This plate hangs a wafer lift under a vacuum chamber and carries the lift's frame; 300 are needed a year, for dry clean air. From the lift-shaft axis (x across, y rearward), the chamber offers a 90 mm recess, 2 mm deep, a passage to be kept open to 78 mm, and M6 threads at x ±58.5, y −28 and +18. On the other face stand two 12 mm posts at (±52.5, −5), with 8 mm spigots 1.5 long and M5 threads, and a back plate 118 × 13 mm centred at y 82.5, with M5 threads at x ±22 and ±51 and 4 mm dowels at ±33. That face also holds two 10 mm buffers, 8 high on 5.4 mm stems made for a 5 mm hole, at (±55.5, 44), standing 2 mm proud, and a slot sensor on M3 screws at (65, 64) and (65, 84). Each post may push or pull 505 N, and nothing but the centring may stand above the chamber face.

The plate is milled from 6061-T6 and anodised. Everything that locates the frame is cut from one side in one set-up; the chamber face and its pilot follow.

The pilot is 90 mm across and 1.5 high, so it does not bottom in the 2 mm recess. Thickness is 10 mm: counterbores 5.2 deep sink the 5 mm M5 heads below the chamber face and leave 4.8 under them, or 3.0 at the post seats. A post stands halfway along the 46 mm between two chamber bolts, 6 mm inboard, so the bending moment is 505 × 46 / 4 = 5.8 N m. Beside the counterbore about 21 mm of width remains, which gives some 17 MPa.

Post seats are 8 mm bores, 1.8 deep, so the shoulders seat and not the spigots. Dowel holes are reamed to 4.02 for a slip fit and plugged while the plate is anodised: a 10 µm film would close them to 4.01, and a dowel may measure 4.012. The buffers sit in 13 mm pockets, 6 deep, with room to bulge, and stand 2 mm proud.

CAD program (build123d, mm):

```python
"""Mounting flange, drawn chamber face down with that face on z = 0. The origin lies 60 mm behind the lift shaft's axis, so y here is the brief's y less 60."""

from build123d import *

CLEAR = {2: 2.4, 3: 3.4, 4: 4.5, 5: 5.5, 6: 6.6}
CBORE = {4: 8, 5: 9.5}
LEAD_IN = 0.3
DOWEL_SLIP = 4.02
SHAFT_Y = -60  # axis of the lift shaft
FLANGE_W, FLANGE_T, FLANGE_FRONT, FLANGE_R, FLANGE_EDGE = 138, 10, -108, 16, 1.5
FLANGE_REAR, FLANGE_REAR_R = 31, 6
FLANGE_BORE, BORE_EDGE = 78, 0.5
PILOT_D, PILOT_H = 90, 1.5
CHAMBER_X, CHAMBER_FRONT, CHAMBER_REAR = 58.5, -88, -42  # M6, each with a straight way for a 16 mm driver
CHAMBER_BOLTS = [(x, y) for x in (-CHAMBER_X, CHAMBER_X) for y in (CHAMBER_FRONT, CHAMBER_REAR)]
FLANGE_CBORE = 5.2
POSTS = [(-52.5, -65), (52.5, -65)]
SPIGOT_D = 8
SPIGOT_SEAT = 1.8
SEAT_Y, BACK_T = 16, 13  # thickness
BACK_Y = SEAT_Y + BACK_T / 2
BACK_SCREWS = [(x, BACK_Y) for x in (-51, -22, 22, 51)]
FLANGE_DOWELS, PLATE_DOWELS = ([(-x, BACK_Y), (x, BACK_Y)] for x in (33, 37))  # 33 in this flange, 37 at the back plate's other end, so that the back plate cannot be fitted end for end
PLATE_T = 19
BUFFER_H = 8
BUFFER_STROKE = 2
BUFFER_SEAT_D = 13
STEM_HOLE = 5
BUFFER_Y, BUFFER_SEAT_H = -16, BUFFER_H - BUFFER_STROKE
FLANGE_BUFFERS, PLATE_BUFFERS = ([(-x, BUFFER_Y), (x, BUFFER_Y)] for x in (55.5, 44))
SENSOR_PITCH = 20
LIMIT_X, LIMIT_Y = 65, 14
LIMIT_SCREWS = [(LIMIT_X, LIMIT_Y + i * SENSOR_PITCH / 2) for i in (-1, 1)]
DOWN = (Align.CENTER, Align.CENTER, Align.MAX)
FACE_DOWN = Rot(180, 0, 0)


def on(points, z, facing=Rot(0, 0, 0)):
    """Places at the points, on the level z."""
    return [Pos(x, y, z) * facing for x, y in points]


def seat(d, depth, lead=LEAD_IN):
    """A bore with a lead-in chamfer."""
    Cylinder(d / 2, depth, align=DOWN, mode=Mode.SUBTRACT)
    Cone(d / 2, d / 2 + lead, lead, align=DOWN, mode=Mode.SUBTRACT)


def buffer_seat():
    """Room for a buffer to bulge in, over the hole that grips its stem."""
    Cylinder(BUFFER_SEAT_D / 2, BUFFER_SEAT_H, align=DOWN, mode=Mode.SUBTRACT)
    with Locations((0, 0, -BUFFER_SEAT_H)):
        seat(STEM_HOLE, PLATE_T)


def rims(part, z, radius=None):
    """The edges on the level z; with a radius, only the circles of that radius."""
    edges = part.edges().filter_by(lambda e: abs((e @ 0).Z - z) < 1e-6 and abs((e @ 0.5).Z - z) < 1e-6)
    return edges if radius is None else edges.filter_by(GeomType.CIRCLE).filter_by(lambda e: abs(e.radius - radius) < 1e-6)


def outer_rim(part, end):
    """The outline of the lowest (0) or highest (-1) face."""
    return part.faces().sort_by(Axis.Z)[end].outer_wire().edges()


with BuildPart() as flange:
    with BuildSketch() as outline:
        with Locations((0, (FLANGE_FRONT + FLANGE_REAR) / 2)):
            Rectangle(FLANGE_W, FLANGE_REAR - FLANGE_FRONT)
        fillet(outline.vertices().group_by(Axis.Y)[-1], FLANGE_REAR_R)
        fillet(outline.vertices().group_by(Axis.Y)[0], FLANGE_R)
    extrude(amount=FLANGE_T)
    chamfer(outer_rim(flange, 0) + outer_rim(flange, -1), FLANGE_EDGE)
    with Locations((0, SHAFT_Y)):
        Cylinder(PILOT_D / 2, PILOT_H, align=DOWN)
        Hole(FLANGE_BORE / 2)
    chamfer(rims(flange, FLANGE_T, FLANGE_BORE / 2) + rims(flange, -PILOT_H), BORE_EDGE)
    with Locations(on(CHAMBER_BOLTS, FLANGE_T)):
        seat(CLEAR[6], FLANGE_T)
    with Locations(on(POSTS + BACK_SCREWS, 0, FACE_DOWN)):
        CounterBoreHole(CLEAR[5] / 2, CBORE[5] / 2, FLANGE_CBORE)
    with Locations(on(POSTS, FLANGE_T)):
        seat(SPIGOT_D, SPIGOT_SEAT)
    with Locations(on(FLANGE_DOWELS, FLANGE_T)):
        seat(DOWEL_SLIP, FLANGE_T)
    with Locations(on(LIMIT_SCREWS, FLANGE_T)):
        Hole(3 / 2)
    with Locations(on(FLANGE_BUFFERS, FLANGE_T)):
        buffer_seat()

result = flange.part
```
